Two rods join a pipette's ejector sleeve to the crosspiece that drives it, and each carries 15 N of push over a 14 mm stroke. Taking the sleeve's ear as datum, the crosspiece lies 47.5 mm above it; both have 2.4 mm holes for M2 screws that reach 5 mm past the ear and 4 mm past the crosspiece. At rest the rod passes a 4.5 mm hole in a fixed plate between 11.5 and 17.5 mm, and a return spring, 5.2 mm inside, surrounds it from there to the crosspiece. It works in dry room air, 6,000 a year.

The load is small: even where a 1.5 mm hole crosses the 4 mm rod, 15 N on 6.6 mm² is 2.3 MPa. The thread and the sliding fit set the diameter instead. At 4 mm there is 1 mm of steel round an M2 thread, 0.25 mm of space in the plate's hole and 0.6 mm inside the spring.

The rod is 47.5 mm long, cut from ground 303 bar, which needs no further finish to slide. The ends are faced so that both neighbours sit square, chamfered 0.3 mm, and tapped 8 mm deep, more than either screw enters.

A smooth round rod turns with its screw, so a 1.5 mm cross hole takes a holding pin while the first screw is tightened. It lies 12 mm from the upper end. After the full 14 mm stroke its edge is still 3.25 mm above the plate, so it never runs in the guide hole.

CAD program (build123d, mm):

```python
"""Link rod."""

from build123d import *

M2 = 2
Z_SHOULDER = 12
REGISTER_H = 2
SEAL_T = 1
SEAT_T = 1.5
SEAL_SPRING = dict(wire=1, outer=9.5, active_coils=2.5, free_length=12.5, fitted_length=8)  # the piston seal's spring: its fitted length helps to set the plate's height
PLATE_T = 6
LINK_D = 4
ROD_TAP, ROD_CHAMFER, TOMMY_D, TOMMY_AT = 8, 0.3, 1.5, 12  # a pin in the cross hole holds a rod while its screws are turned
EJECTOR_SPRING = dict(wire=0.4, outer=6, active_coils=14, free_length=43, fitted_length=30)
Z_SEAL = Z_SHOULDER + 3
Z_SPRING = Z_SEAL + SEAL_T + SEAT_T
Z_BASE = Z_SPRING + SEAL_SPRING["fitted_length"] - REGISTER_H
Z_SLIDER = Z_BASE + PLATE_T + EJECTOR_SPRING["fitted_length"]
LINK_L = Z_SLIDER - Z_SHOULDER
STANDING = (Align.CENTER, Align.CENTER, Align.MIN)


def from_behind(y, places):
    return [Pos(x, y, z) * Rot(-90, 0, 0) for x, z in places]


d = LINK_D
length = LINK_L
thread = M2
edge = ROD_CHAMFER

with BuildPart() as rod:
    Cylinder(d / 2, length, align=STANDING)
    chamfer(rod.edges().filter_by(GeomType.CIRCLE), edge)
    with Locations(Pos(0, 0, length), Rot(180, 0, 0)):
        Hole(thread / 2, ROD_TAP)
    with Locations(from_behind(0, [(0, length - TOMMY_AT)])):
        Hole(TOMMY_D / 2)

result = rod.part
```
